- Separates slurry from an oil chamber in an upright pump, and holds the fixed half of its shaft seal.
- Datum: the pump cover's top face, z up.
- Below: the cover, 12.7 mm thick, bore 80. Above: the bearing housing, bore 80, with a recess 90.4 × 4 at its foot. The part must centre one on the other.
- Seal seat: 50 × 9 mm, in a rubber cup, underside at z = 28.5. Slurry presses it upward.
- Turning inside: hub and seal head, 52 mm in diameter, up to z = 28.5; above that, a 35 mm shaft.
- The chamber's 10 mm drain enters from the side at z = 24 and must stay open.
- Slurry at 3 bar below, oil above. 60 a year.

One turned ring does three jobs: it centres the housing, seals both joints and backs the seal seat.

Two 79.9 mm spigots enter the cover and the housing, each with a groove for an O-ring. Between them a collar, 90 × 4 mm, is trapped in the housing's recess when the housing is bolted down, so the ring needs no screws. Slurry at 3 bar pushes it up with about 1.5 kN, only 1.1 MPa on the collar.

The seat lies in a 50 mm bore under a shoulder that narrows to 42 mm. Pressure therefore holds it home, and the shaft keeps 3.5 mm of room. A 25 degree lead-in guides the rubber cup.

Below the seat the bore is 62 mm, 5 mm clear of the turning parts, so grit can wash out. Above z = 18 the outside drops to 70 mm, which keeps the drain open.

Stainless 316 resists salty slurry. The oil side is turned first, then cup and seat in one setting.

The part in CadQuery (millimetres):

```python
"""Seal plate."""

import math
import cadquery as cq

T10 = 9.53
T13 = 12.7
SHEET_SEAL_GAP = 1.3
SMALL_GROOVE = (2.3, 2)
LEAD_IN = 1.5
LEAD_ANGLE = 25
PUMP_COVER_T = T13
VOLUTE_H = 92
VOLUTE_PAD = 12
IMPELLER_HUB = (57, 86)
VANE_GAP = 1
IMPELLER_SHIM = 1
COVER_Z = VOLUTE_H + SHEET_SEAL_GAP
COVER_TOP = COVER_Z + PUMP_COVER_T
IMPELLER_Z = VOLUTE_PAD + T10 + VANE_GAP
CHAMBER_D = 80
SEAL_COLLAR = (90, 4)
SEAL_SEAT_T = 9
SEAL_HEAD_L = 25
HUB_Z = tuple(IMPELLER_Z + z - COVER_TOP for z in IMPELLER_HUB)


def steps(z, *runs, bore=False, edge=0.5, sealed=None):
    """(r, z) along a turned face from z through runs of (diameter, end), with its proud corners chamfered; the diameter sealed has lead-ins."""
    way, points = -1 if bore else 1, []
    for before, (d, end), after in zip((None, *runs), runs, (*runs[1:], None)):
        r = d / 2
        wide, long = (LEAD_IN * math.tan(math.radians(LEAD_ANGLE)), LEAD_IN) if d == sealed else (edge, edge)
        points += [(r - way * wide, z), (r, z + long)] if not before or way * (d - before[0]) > 2 * edge else [(r, z)]
        points += [(r, end - long), (r - way * wide, end)] if not after or way * (d - after[0]) > 2 * edge else [(r, end)]
        z = end
    return points


def cut_groove(body, d, start, width):
    ring = cq.Workplane("XY", origin=(0, 0, start)).circle(d).circle(d / 2).extrude(width)
    return body.cut(ring)


HUB_SHOULDER = HUB_Z[1] + IMPELLER_SHIM
SEAL_SEAT_Z = HUB_SHOULDER + SEAL_HEAD_L
SEAL_PLATE_TOP = SEAL_SEAT_Z + SEAL_SEAT_T + 3
SEAL_PLATE_STEP = 18
SEAL_PLATE = (steps(-PUMP_COVER_T, (CHAMBER_D - 0.1, 0), SEAL_COLLAR, (CHAMBER_D - 0.1, SEAL_PLATE_STEP), (70, SEAL_PLATE_TOP)),
              steps(-PUMP_COVER_T, (62, SEAL_SEAT_Z + 1), (50, SEAL_SEAT_Z + SEAL_SEAT_T), (42, SEAL_PLATE_TOP), bore=True, sealed=50))
SEAL_PLATE_GROOVES = [(CHAMBER_D - SMALL_GROOVE[0], z, SMALL_GROOVE[1]) for z in (-8, 12)]

outer, bore = SEAL_PLATE
plate = cq.Workplane("XZ").polyline(outer + bore[::-1]).close().revolve(360, (0, 0), (0, 1))
for groove in SEAL_PLATE_GROOVES:
    plate = cut_groove(plate, *groove)

result = plate
```
